Needed: 300 a year of a part that holds the bottom edge of a robot's removable rear skirt to its steel chassis.

Datum: middle of the base at the chassis's underside; y rearward, mm.
- Chassis: 6 mm plate, rear edge at y 215, M5 threads at (±46, 205), open from below.
- Skirt: 3 mm wall, its outside at y 235.7 where two M4 screws enter at x ±40, 5 mm below the datum. The screws lean 4 degrees with the wall. The wall is nearly straight here.
- The skirt comes off at every service, so the M4 threads must last.
- Load: a kick of 200 N inward on the skirt.
- Floor cleaning wets the area.

The block has to reach from under the chassis to the skirt's wall and offer threads in its edge. I rout it from 10 mm ABS plate, 120 mm wide; under a laser, ABS this thick melts and burns, and gives off hydrogen cyanide. It overlaps the chassis by 20 mm and follows the wall's curve and lean, 0.1 mm short of it. A square edge would end 0.1 mm short of the wall at the top and 0.8 mm at the bottom, and the screws would tilt the skirt over the top corner and dent it. So the edge is bevelled by the wall's 4 degrees, with the bottom 0.7 mm further out, and the screws pull the skirt against a full edge. I rout this edge with the plate on a 4 degree wedge.

Threads cut in ABS would wear out with repeated service. Each M4 screw gets a heat-set insert, 8 mm long, in a blind 5 mm hole drilled at the wall's 4 degrees. In a 10 mm plate that leaves 2.7 mm above and 2.3 mm below at the edge, but the hole slopes down inward and has only 1.6 mm below its blind end. The plate is clamped flat while the inserts are melted in, so that this side doesn't bulge.

Two 5.5 mm holes take M5 × 16 screws from below, which just fill block and chassis. The kick puts 100 N on each, or 2 MPa on the plastic.

The part in CadQuery (millimetres):

```python
"""Rear hem block; z = 0 is its underside, 10 below the chassis's underside."""

import math
import cadquery as cq

SIDES = (1, -1)  # left, right
CLEAR = {3: 3.4, 4: 4.5, 5: 5.5, 6: 6.6, 8: 9}  # clearance holes, ISO 273 medium
WALL = 3
SEAM = 42  # front and rear halves meet in this upright plane
DRAFT = 2
GLUE = 0.1  # here a dry gap between block and wall
SKIRT = [(10, 286, -239, 238, 3.9, 3), (90, 286, -240, 237, 3.9, 3), (200, 276, -229, 226, 3.7, 2.9), (400, 247, -194, 200, 3.3, 2.7),
         (600, 210, -148, 173, 2.9, 2.5), (760, 171, -105, 149, 2.6, 2.4), (865, 132, -74, 129, 2.5, 2.4), (928, 110, -59, 120, 2.5, 2.4),
         (990, 110, -59, 120, 2.5, 2.4)]
LINER = 10  # the block's thickness
REAR_BLOCK = (0, 225, 120, 60)
REAR_BLOCK_SCREW = (46, 205)
HEM_SEAT = (40, 235.7, 4)
INSERT_D, INSERT_L = 5, 8  # heat-set insert M4
ROCKER = (362, 70, 12)
ROCKER_GAP = 6
CASTOR_H = 100
ROCKER_TOP = CASTOR_H + ROCKER[2]
CHASSIS_Z = ROCKER_TOP + ROCKER_GAP
REAR_BLOCK_Z = CHASSIS_Z - LINER


def back_plane(y, z, lean=0, x=0):
    """A seat in the back; its second axis points up."""
    return cq.Plane(origin=(x, y, z), xDir=(-1, 0, 0), normal=(0, math.cos(math.radians(lean)), math.sin(math.radians(lean))))


HEM_SEATS = [back_plane(HEM_SEAT[1], LINER / 2, HEM_SEAT[2], side * HEM_SEAT[0]) for side in SIDES]
REAR_BLOCK_SCREWS = [(side * REAR_BLOCK_SCREW[0], REAR_BLOCK_SCREW[1]) for side in SIDES]


def even(rows, count):
    """Rows at even steps, on curves that pass through the given ones and never overshoot them."""
    steps = [max(math.dist(a[:2], b[:2]), math.dist(a[2:4], b[2:4]), abs(a[4] - b[4])) for a, b in zip(rows, rows[1:])]
    rates = [[(v - u) / h for u, v in zip(a, b)] for a, b, h in zip(rows, rows[1:], steps)]
    slopes = [rates[0], *([2 * p * q / (p + q) if p * q > 0 else 0 for p, q in zip(a, b)] for a, b in zip(rates, rates[1:])), rates[-1]]
    out = []
    for i in range(count):
        s, k = i * sum(steps) / (count - 1), 0
        while k < len(steps) - 1 and s > steps[k]:
            s, k = s - steps[k], k + 1
        t, h = s / steps[k], steps[k]
        out.append([(1 + 2 * t) * (1 - t) ** 2 * a + t * (1 - t) ** 2 * h * p + t * t * (3 - 2 * t) * b + t * t * (t - 1) * h * q
                    for a, b, p, q in zip(rows[k], rows[k + 1], slopes[k], slopes[k + 1])])
    return out


def arch(row, spans):
    """Points on half a superellipse that stands on two feet just past the seam, with draft."""
    x0, z0, x1, z1, deep, n = row
    a, b, pull = cq.Vector(x0, -1.5, z0), cq.Vector(x1, -1.5, z1), cq.Vector(0, 1, 0)
    half, across, fine = (b - a).Length / 2, (b - a).normalized(), []
    for k in range(121):
        t = k * math.pi / 120
        rise = (deep + 1.5) * abs(math.sin(t)) ** (2 / n) if k < 120 else 0
        out = (half - rise * math.tan(math.radians(DRAFT))) * math.copysign(abs(math.cos(t)) ** (2 / n), math.cos(t))
        fine.append((a + b) * 0.5 + across * out + pull * rise)
    run = [0]
    for p, q in zip(fine, fine[1:]):
        run.append(run[-1] + (q - p).Length)
    points = [fine[0]]
    for k in range(1, spans):
        s = run[-1] * k / spans
        i = max(j for j, length in enumerate(run) if length <= s)
        points.append(fine[i] + (fine[i + 1] - fine[i]) * ((s - run[i]) / (run[i + 1] - run[i])))
    return [*points, fine[-1]]


def half_room(rows, inset, count, spans):
    """The room inside a smooth body behind the seam, which reaches further past the seam."""
    grid, wires = [arch(row, spans) for row in even(rows, count)], []
    for i, line in enumerate(grid):
        below, above = grid[max(i - 1, 0)], grid[min(i + 1, count - 1)]
        points = [p - (line[min(j + 1, spans)] - line[max(j - 1, 0)]).cross(above[j] - below[j]).normalized() * inset for j, p in enumerate(line)]
        if i in (0, count - 1):
            square = (line[0] - line[-1]).cross(cq.Vector(0, 1, 0)).normalized()
            middle = points[spans // 2]
            points = [p - square * (p - middle).dot(square) for p in points]
        past, spread = cq.Vector(0, -(2 + 2 * inset), 0), (line[0] - line[-1]).normalized() * (0.1 * inset)
        foot = [points[-1], points[-1] + past - spread, points[0] + past + spread, points[0]]
        curve = cq.Edge.makeSpline(points, parameters=list(range(spans + 1)))
        wires.append(cq.Wire.assembleEdges([curve, *(cq.Edge.makeLine(p, q) for p, q in zip(foot, foot[1:]))]))
    return cq.Solid.makeLoft(wires)


rear_skirt = [(-half, z, half, z, rear - SEAM, n) for z, half, _, rear, _, n in SKIRT]
room = half_room(rear_skirt, WALL + GLUE, 34, 20).moved(cq.Location((0, SEAM, -REAR_BLOCK_Z)))

block = (
    cq.Workplane("XY", origin=(*REAR_BLOCK[:2], 0))
    .rect(*REAR_BLOCK[2:])
    .extrude(LINER)
    .edges("|Z")
    .fillet(8)
    .intersect(cq.Workplane(obj=room))  # bevels the edge, which follows the wall's curve and lean
)
block = block.cut(cq.Workplane("XY").pushPoints(REAR_BLOCK_SCREWS).circle(CLEAR[5] / 2).extrude(LINER))

# Blind, in a block's edge behind the rear skirt's screws.
insert_hole = (
    cq.Workplane("XZ")
    .polyline([(0, -0.3 * INSERT_D), (INSERT_D / 2, 0), (INSERT_D / 2, 2 * INSERT_L), (0, 2 * INSERT_L)])
    .close()
    .revolve(360, (0, 0, 0), (0, 1, 0))
    .val()
)
for seat in HEM_SEATS:
    place = cq.Location(seat) * cq.Location((0, 0, -WALL - INSERT_L - 2))
    block = block.cut(cq.Workplane(obj=insert_hole.moved(place)))

result = block
```
